- Joins a gripper's crosshead to one jaw and pushes the jaw shut.
- Datum: the line between two parallel hardened pins, 3 mm in diameter and 13 mm apart. The link turns on both.
- Both pins sit in forks 10.1 mm wide. The crosshead's fork has its floor 3 mm from the pin's axis.
- A 5 mm shaft crosses the jaw's fork, 5.5 mm from the jaw's pin. As the jaw swings, the shaft's axis comes within 4.6 mm of the datum line, about 3 mm along from that pin.
- Push: 700 N at each normal grip, 2,200 N at worst. The pull on opening is far smaller.
- It swings through 59 degrees on the crosshead's pin, in grease and light dust, for millions of cycles.
- 1,200 a year.

Wear in the eyes decides the material: tool steel O1, milled, through hardened, then ground on both sides and in both eyes.

The link fills the fork, 10 mm in 10.1. With its chamfers off, each eye bears on 9.4 mm of pin: 700 / (3 × 9.4) = 25 MPa at a normal grip, 78 MPa at worst. The bores are 3.03 mm, for a running fit with grease.

The eyes have a radius of 2.5 mm, which leaves 0.5 mm to the fork's floor and to the shaft. A straight link of that width would strike the shaft, since 4.6 − 2.5 − 2.5 is less than nothing. So the middle narrows to 3.4 mm and passes it by 0.4 mm. That waist carries 2,200 / (3.4 × 10) = 65 MPa. Fillets of 3 mm lead from the waist into the eyes.

The part in CadQuery (millimetres):

```python
"""Link. Origin: midway between the eyes, whose axes run along y."""

import cadquery as cq

EDGE = 0.3
LINK_T = 10
LINK_L, LINK_EYE_R, LINK_WAIST, LINK_FILLET = 13, 2.5, 3.4, 3
LINK_BORE = 3.03


eyes = (
    cq.Workplane("XZ")
    .rarray(LINK_L, 1, 2, 1)
    .circle(LINK_EYE_R)
    .extrude(LINK_T / 2, both=True)
)

link = (
    cq.Workplane("XZ")
    .rect(LINK_L, LINK_WAIST)
    .extrude(LINK_T / 2, both=True)
    .union(eyes)
    .edges("|Y")
    .filter(lambda e: abs(abs(e.Center().z) - LINK_WAIST / 2) < 1e-6)
    .fillet(LINK_FILLET)
)

link = (
    link.faces("<Y")
    .workplane(origin=(0, 0, 0))
    .rarray(LINK_L, 1, 2, 1)
    .hole(LINK_BORE)
    .faces("<Y or >Y")
    .edges("%CIRCLE")
    .edges(cq.selectors.RadiusNthSelector(0))
    .chamfer(EDGE)
)

result = link
```
